- Job: keep particles from a wafer robot's lift inside its body, where the column comes out through the top plate.
- Column: polished stainless tube, 88 mm h9. It slides 196 mm at up to 500 mm/s and turns at up to 360 degrees/s.
- Seat: a recess in the plate's underside, 98 mm across and 3.2 mm deep. The hole above it is 91 mm, and so is the hole in the flat ring that closes it from below.
- The column's axis may sit up to 0.5 mm off the recess's centre.
- Cleanroom air, 21 to 25 °C, no lubricant. At least half a million strokes a year.
- It carries no load but its own weight, and must not add noticeable drag.
- 200 a year.

Half a million dry strokes a year rule out a lip that presses on the tube, so I make a gap seal: a plain ring that finds its own centre. It is turned from PTFE tube, which slides dry and won't mark the polish when it touches.

The bore is 88.25 mm, a gap of 0.125 mm all round on a full-size column. PTFE changes size sharply near 20 °C: between 20 and 25 °C it moves about 0.07 mm per kelvin more than steel on this diameter. The room's 4 K are worth 0.28 mm, so a ring bored to size at 25 °C would grip the column at 21 °C. It must therefore be finished and gauged at 21 °C, after a night at that temperature. In a warmer room the gap only opens, to about 0.27 mm all round at 25 °C.

The outside is 96.6 mm. That leaves 0.7 mm of sideways float in the recess at 21 °C and 0.55 mm at 25 °C, where the ring is 0.3 mm larger: still more than the 0.5 mm the column can be off. Pushed fully to one side, the ring still overlaps the 91 mm holes by 2.1 mm. At 3 mm thick it has 0.2 mm of end play and can't be pinched. All four edges are chamfered 0.3 mm, so the ring slips over the column's end.

The model, in build123d:

```python
"""Column seal."""

from collections import namedtuple
from build123d import *

Turned = namedtuple("Turned", "start outside inside")  # steps (diameter, up to z) from z = start
LEAD_IN = 0.3
COLUMN_D = 88
SEAL_D = 96.6
SEAL_T = 3
COLUMN_SEAL = Turned(0, [(SEAL_D, SEAL_T)], [(COLUMN_D + 0.25, SEAL_T)])  # a gap seal, on tube that is ground to h9


def flank(start, steps, way):
    """(radius, z) along the outside (way 1) or the bore (-1), with a lead-in on each corner that stands out."""
    points, low = [], start
    for k, (diameter, high) in enumerate(steps):
        r = diameter / 2
        drop = [way * (diameter - steps[j][0]) / 2 if 0 <= j < len(steps) else 1 for j in (k - 1, k + 1)]
        first, last = [LEAD_IN if d > 2 * LEAD_IN and diameter > 9 * (way < 0) else 0 for d in drop]
        points += [(r - way * first, low), (r, low + first)] if first else [(r, low)]
        points += [(r, high - last), (r - way * last, high)] if last else [(r, high)]
        low = high
    return points


def half_section(shape):
    with BuildSketch(Plane.XZ) as sketch:
        Polygon(*flank(shape.start, shape.outside, 1), *flank(shape.start, shape.inside, -1)[::-1], align=None)
    return sketch.sketch


with BuildPart() as seal:
    revolve(half_section(COLUMN_SEAL), Axis.Z)

result = seal.part
```
